- Closes the open end of a frame tube under a grill, so that fat and food cannot collect inside.
- The tube lies level. It is stainless, 31.75 mm square outside, with a 3 mm wall and outer corners of 4 mm radius.
- The cap lies against the sawn end and must not stand out past the tube's sides.
- It is fixed by heat, and both ends get closed, so air inside must be able to escape.
- Wash water that gets in must be able to run out again, apart from a shallow film.
- No load.
- Two per machine, 300 a year.

A flat plate does this job. It is laser-cut from 1.9 mm 304 sheet to the tube's outline, 31.75 mm square with 4 mm corners, and welded round the edge. Sheet of that gauge is thinner than the tube's wall but carries nothing.

A sealed tube would blow out the last of the weld as the air inside heats up. One 3.2 mm hole on the centre line prevents that and serves as the drain.

Its centre is 7 mm above the lower edge. The tube's wall takes the first 3 mm, so the hole's lower rim is 2.4 mm above the inner floor. A film of that depth can stay inside. In exchange the hole keeps clear of the weld. It is cut together with the outline.

The model, in build123d:

```python
"""Rail cap."""

from build123d import *

SHELL = 1.9
TUBE, TUBE_WALL = 31.75, 3
FRAME_Z0 = 60
FRAME_Z1 = FRAME_Z0 + TUBE
SIDE_X0 = 287


def at_y(y):
    """Sketches on it are in x and z, and grow toward the front."""
    return Plane.XZ.offset(-y)


def rectangle(x0, x1, y0, y1):
    return [(x0, y0), (x1, y0), (x1, y1), (x0, y1)]


def pegs(plane, points, d, length, mode=Mode.ADD):
    """Cylinders that stand on a plane."""
    with Locations(*[plane.location * Pos(u, v, length / 2) for u, v in points]):
        Cylinder(d / 2, abs(length), mode=mode)


def holes(plane, points, d, depth):
    pegs(plane, points, d, depth, Mode.SUBTRACT)


def slab(plane, points, thickness, radius=0, mode=Mode.ADD):
    """An outline on a plane, extruded."""
    with BuildSketch(plane) as outline:
        Polygon(*points, align=None)
        if radius:
            fillet(outline.vertices(), radius)
    extrude(outline.sketch, thickness, dir=plane.z_dir, mode=mode)


with BuildPart() as part:
    slab(at_y(0), rectangle(SIDE_X0, SIDE_X0 + TUBE, FRAME_Z0, FRAME_Z1), SHELL, TUBE_WALL + 1)
    holes(at_y(0), [(SIDE_X0 + TUBE / 2, FRAME_Z0 + 7)], 3.2, SHELL)  # vent and drain

result = part.part
```
